A walking robot's battery lies in a small drawer and must not rattle or be hurt when the robot falls.

- Pack: 75 mm long, give or take 0.5, 35 wide and 25 high, soft-walled, 125 g.
- Drawer, measured from the inner corner of floor and front wall: 37.4 mm wide; the front wall rises 14 mm; a stop at the other end is 77 mm away.
- The part fills the space between front wall and pack, and stays in the drawer when packs are changed.
- It must hold the pack's own weight with the drawer on end.
- Indoors, 10 to 35 °C. 40 a year.

The gap is 2 mm with a middling pack, and 1.5 to 2.5 with the longest and shortest. A hard spacer would either jam or rattle, and could press on the cells. Foam 3 mm thick is squeezed by a third in the usual case, and still by 0.5 mm behind the shortest pack.

The pad is 31 x 13 mm. It is narrower than the pack, so the pack covers it fully, and 1 mm lower than the wall it is glued to. On that area the pack's 1.2 N needs only 1.2 / 403 = 0.003 MPa, which soft foam gives.

It is a plain rectangle with 2 mm corners, cut by laser from sheet, so a change of size costs nothing.

The part in FreeCAD (millimetres):

```python
"""Battery pad. In the drawer's front; the pack squeezes it by a third, and can't rattle.
Drawn flat, from the middle of its lower edge. In the drawer y is up, z points from the front wall to the pack, and the lower edge is 0.5 above the floor."""

import FreeCAD as App
import Part
from FreeCAD import Vector

WALL = 1.0  # the drawer's floor
BATTERY = (35, 75, 25)
DRAWER_H = 15
FOAM = 3

width = BATTERY[0] - 4
height = DRAWER_H - WALL - 1

pad = Part.makeBox(width, height, FOAM, Vector(-width / 2, 0, 0))
upright = [e for e in pad.Edges if e.BoundBox.ZLength > FOAM / 2]
pad = pad.makeFillet(2, upright)

result = pad
Part.show(result)
```
